- Holds one transformer deck above the next. Four stand on each deck, on a 260 mm square round the shaft; 32 per machine, 1,920 a year.
- Datum: top face of the deck base it stands on. The base is 20 mm thick there, with a 13 mm hole.
- Directly under the base is an M12 thread, tapped 22 mm deep.
- The next deck's underside lies at +140 mm. An M12 stud reaches 16 mm down from it into the post.
- The post must centre its base to 0.1 mm and clamp it.
- Load: 600 N of compression at the bottom of the stack.
- The coil reaches a radius of 166 mm from the shaft; keep 5.5 mm clear of it.
- The stack is built upward, one deck at a time, with hand tools.

Each post gets screwed down while the stack grows, so it needs spanner flats. Hexagon bar has them already: 19 mm across flats, turned at both ends from free-cutting steel and zinc plated. The post's axis is 184 mm from the shaft, and with a corner pointing inward 6.9 mm remain to the coil.

Below the shoulder comes a 12.9 mm pilot that centres the base in its 13 mm hole. It is 18 mm long, 2 mm less than the base is thick, so the shoulder clamps the base and the pilot never bottoms. The M12 stud ends 36 mm below the shoulder, after an undercut 4 mm wide, and puts 14 mm of thread into the part beneath.

The top is tapped 22 mm deep for the 16 mm stud. The shoulder bears on a ring of 13/18 mm, about 122 mm², so 600 N is only 5 MPa.

CAD program (FreeCAD, mm):

```python
"""Post."""

import math
import FreeCAD as App
import Part
from FreeCAD import Vector

CLEAR = {3: 3.4, 4: 4.5, 5: 5.5, 6: 6.6, 8: 9, 10: 11, 12: 13}
PITCH = {3: 0.5, 4: 0.7, 5: 0.8, 6: 1, 8: 1.25, 10: 1.5, 12: 1.75}
RELIEF = {5: (3.7, 2), 6: (4.6, 2), 12: (9.5, 4)}  # thread undercuts: across, wide
EDGE = 0.5  # the chamfer on turned edges
DECK_PITCH = 160
POST_FLATS = 19
POST_THREAD = 12
POST_ENGAGED = 16
POST_TAPPED = 22
POST_PLAY, POST_PILOT_SHORT = 0.1, 2  # a post's pilot centres the plate under it, and ends within it
BASE_H = 20


def hexagon(flats):
    r = flats / 2 / math.cos(math.pi / 6)
    corners = [Vector(r * math.cos(i * math.pi / 3), r * math.sin(i * math.pi / 3), 0) for i in range(6)]
    return Part.Face(Part.makePolygon(corners + corners[:1]))


def turned(points):
    """Revolves a half section [(r, z), ...] about z."""
    section = [Vector(r, 0, z) for r, z in points]
    face = Part.Face(Part.makePolygon(section + section[:1]))
    return face.revolve(Vector(0, 0, 0), Vector(0, 0, 1), 360)


def hexagon_bar(flats, length):
    """Its corners are chamfered at both ends."""
    r, lead = flats / 2 - EDGE, 3
    bar = hexagon(flats).extrude(Vector(0, 0, length))
    return bar.common(turned([(0, 0), (r, 0), (r + lead, lead), (r + lead, length - lead), (r, length), (0, length)]))


def threaded_stud(d, length):
    """From z = 0 down, with an undercut and a chamfered tip."""
    r, neck, relief = d / 2, RELIEF[d][0] / 2, RELIEF[d][1]
    return turned([(0, 0), (neck, 0), (neck, -relief), (r, -relief), (r, r - neck - length), (neck, -length), (0, -length)])


def core_depth(d, depth):
    """How deep the core drill of a blind thread goes, without its point."""
    return depth + math.ceil(3 * PITCH[d])


def blind_thread(d, depth):
    """A tapped hole from z = 0 down, with the core drill's overrun and point."""
    core, drilled = (d - PITCH[d]) / 2, core_depth(d, depth)
    return turned([(0, 0), (d / 2, 0), (d / 2, -depth), (core, -depth), (core, -drilled), (0, -drilled - 0.6 * core)])


length = DECK_PITCH - BASE_H
grip = BASE_H

pilot, r, tip = grip - POST_PILOT_SHORT, (CLEAR[POST_THREAD] - POST_PLAY) / 2, POST_THREAD / 2
spacer = hexagon_bar(POST_FLATS, length)
spacer = spacer.fuse(turned([(0, 0), (r, 0), (r, EDGE - pilot), (tip, -pilot), (0, -pilot)]))
spacer = spacer.fuse(threaded_stud(POST_THREAD, POST_PILOT_SHORT + POST_ENGAGED).translated(Vector(0, 0, -pilot)))
spacer = spacer.cut(blind_thread(POST_THREAD, POST_TAPPED).translated(Vector(0, 0, length)))

result = spacer.removeSplitter()
Part.show(result)
```
